- The top of a round robot, carrying its instruments and 100 N of further equipment. The workshop lifts it off, fully loaded, to reach the battery.
- Datum: the robot's centre, x along the axle, -y toward the dock.
- It fills a 432 mm opening, flush with the surrounding rim.
- Seven posts, tapped M4 and cut to suit: (±185, -88), (±185, 88), (±61, 196.5), (0, -176). Only the posts at (±185, -88) and (-61, 196.5) are free of equipment above.
- From below: a monitor by four M4 on a 75 mm square, centred at (-56, 78) and turned 11 degrees; a computer by four M5 on 104 x 48 mm, centred at (29, -128).
- A lamp with an M12 stem at (-166, -106), and a cable grommet for a 35 mm hole at (-84, -100). The lamp's lead and the grommet's two plug in below, with slack for a 200 mm lift.
- 200 a year.

This is a flat disc with holes, so it is laser-cut from plate. I choose 6061, because a person lifts the deck together with all that stands on it: 4 mm weighs 1.6 kg, where steel would weigh 4.6 kg.

The disc is 430 mm across, a 1 mm gap all round. As a plate supported on a circle of about 205 mm radius, it sags roughly 0.5 mm under 100 N in the middle, and somewhat more on separate posts, which the instruments tolerate.

Only the three accessible posts get screws; on the other four the deck just rests. So it comes off with three screws and nothing on it is touched; its three leads are unplugged below once it is raised, by 200 mm at most. Those holes are countersunk to 9 mm, which keeps the top flat.

The other holes follow the equipment: 4.5 mm for M4, 5.5 mm for M5, 12.5 mm for the lamp and 35 mm for the grommet. The rim has a 0.3 mm chamfer for the hands that carry it. They can't reach it while the deck lies in its opening, because the gap is only 1 mm, so the three screw holes are tapped M6 under their countersinks. The M4 screws pass through the 5 mm core. Once they are out, three M6 x 30 screws go in and press on the posts, whose M4 holes are too small for them to enter. Turned a little each in turn, they raise the deck 25 mm, which leaves 21 mm under the rim for the fingers. They are turned with a key, because the lamp stands too near one hole for a broad knob. About 2 mm of thread is left under each countersink: two turns, plenty for a third of the loaded deck. The model shows these threads at their full 6 mm; the holes are cut at 5 mm and tapped.

CAD program (build123d, mm):

```python
"""Deck."""

import math
from build123d import *

BODY_R = 230
SHEET_T = 2  # aluminium sheet
DECK_R = 215
DECK_T = 4
SERVICE_DEPTH = 24
PANEL = (130, 118)
PANEL_Y = BODY_R - SERVICE_DEPTH - SHEET_T
M4_CLEAR, M5_CLEAR, M4_SINK = 4.5, 5.5, 9
LIFT_THREAD = 6  # M6, drawn at full diameter: cut 5 and tap. The M4 deck screws pass through it, and M6 screws in it raise the deck off its posts
EDGE = 0.3
POST_D = 14
PANEL_GAP = 0.5
PANEL_POSTS = [(s * (PANEL[0] / 2 - 2 * SHEET_T), PANEL_Y - PANEL_GAP - POST_D / 2) for s in (-1, 1)]  # the two posts at the rear
DECK_POSTS = [(-185, -88), (185, -88), *PANEL_POSTS, (185, 88), (-185, 88), (0, -176)]
DECK_SCREWS = DECK_POSTS[:3]  # these lie clear of all equipment, so the deck comes off from above; it rests on the other posts
CASE_AT = (29, -128)
CASE_SCREWS = [(x, y) for x in (-52, 52) for y in (-24, 24)]
DISPLAY_AT = (-56, 78)
DISPLAY_YAW = 11
VESA = 75  # VESA 75, M4
LAMP_AT = (-166, -106)
LAMP_THREAD = 12
DECK_GROMMET_AT = (-84, -100)
DECK_GROMMET_D = 35
LOW = (Align.CENTER, Align.CENTER, Align.MIN)


def turned(angle, x, y):
    """A point of the plan, turned about the origin."""
    c, s = math.cos(math.radians(angle)), math.sin(math.radians(angle))
    return x * c - y * s, x * s + y * c


def shifted(at, points):
    return [(at[0] + x, at[1] + y) for x, y in points]


def corners(x, y):
    return [(-x, -y), (x, -y), (x, y), (-x, y)]


VESA_SCREWS = shifted(DISPLAY_AT, [turned(DISPLAY_YAW, *p) for p in corners(VESA / 2, VESA / 2)])
DECK_HOLES = {M4_CLEAR: VESA_SCREWS, M5_CLEAR: shifted(CASE_AT, CASE_SCREWS), LAMP_THREAD + 0.5: [LAMP_AT], DECK_GROMMET_D: [DECK_GROMMET_AT]}


def end_circles(part, radius):
    return part.edges().filter_by(GeomType.CIRCLE).filter_by(lambda e: abs(e.radius - radius) < 0.001)


with BuildPart() as deck:
    Cylinder(DECK_R, DECK_T, align=LOW)
    chamfer(end_circles(deck, DECK_R), EDGE)
    for d, points in DECK_HOLES.items():
        with Locations(*points):
            Hole(d / 2)
    with Locations(*[(x, y, DECK_T) for x, y in DECK_SCREWS]):
        CounterSinkHole(LIFT_THREAD / 2, M4_SINK / 2, counter_sink_angle=90)

result = deck.part
```
